- Closes the end of a drone's wing and slows the air that spills round it. One on each wing, 600 a year.
- Positions: y aft from the wing's datum, z up from the belly's ground line.
- It is glued to the wing's flat end, which runs from y = -9 to y = 65, about 6 mm thick at most, on a chord plane at z = 35.
- Behind that, a control surface reaches to y = 93 and swings ±20°. Its end passes 1.5 mm from the plate's inner face, which must stay flat.
- The aircraft lands on its belly in grass; the wing tip is 350 mm from the centre line.
- Side pressure up to 1,450 Pa.
- The same piece should serve left and right.

Flat on both faces and without handed features, one outline fits either wing. At 600 a year a steel-rule die cuts it from 5 mm rigid foam board in one stroke.

The plate runs from y = -13 to 96, so it starts 4 mm ahead of the wing's leading edge. It rises to z = 57 at the rear, 22 mm above the chord plane, but goes only 7 mm below it. Area underneath would catch the grass first when the aircraft lands with a wing low.

Its side area is about 2,150 mm², so full pressure gives 3 N, spread along 74 mm of glued wing end. The corners are rounded, with radii of 40 and 30 mm on the long edges near the front.

The model, in CadQuery:

```python
"""Tip plate."""

import cadquery as cq

BOARD = 5  # thickness of the white rigid foam board
TIP_PLATE = [(-13, 30, 4), (-13, 40, 6), (8, 44, 40), (97, 57, 2), (88, 28, 4), (6, 28, 30)]  # y, z, corner radius


def rounded(corners):
    """A sketch through corners (u, v, radius)."""
    points = [c[:2] for c in corners]
    sketch = cq.Sketch().polygon(points + points[:1])
    for u, v, r in corners:
        if r:
            corner = cq.selectors.NearestToPointSelector((u, v, 0))
            sketch = sketch.vertices(corner).fillet(r).reset()
    return sketch


plate = cq.Workplane("YZ").placeSketch(rounded(TIP_PLATE)).extrude(BOARD)

result = plate
```
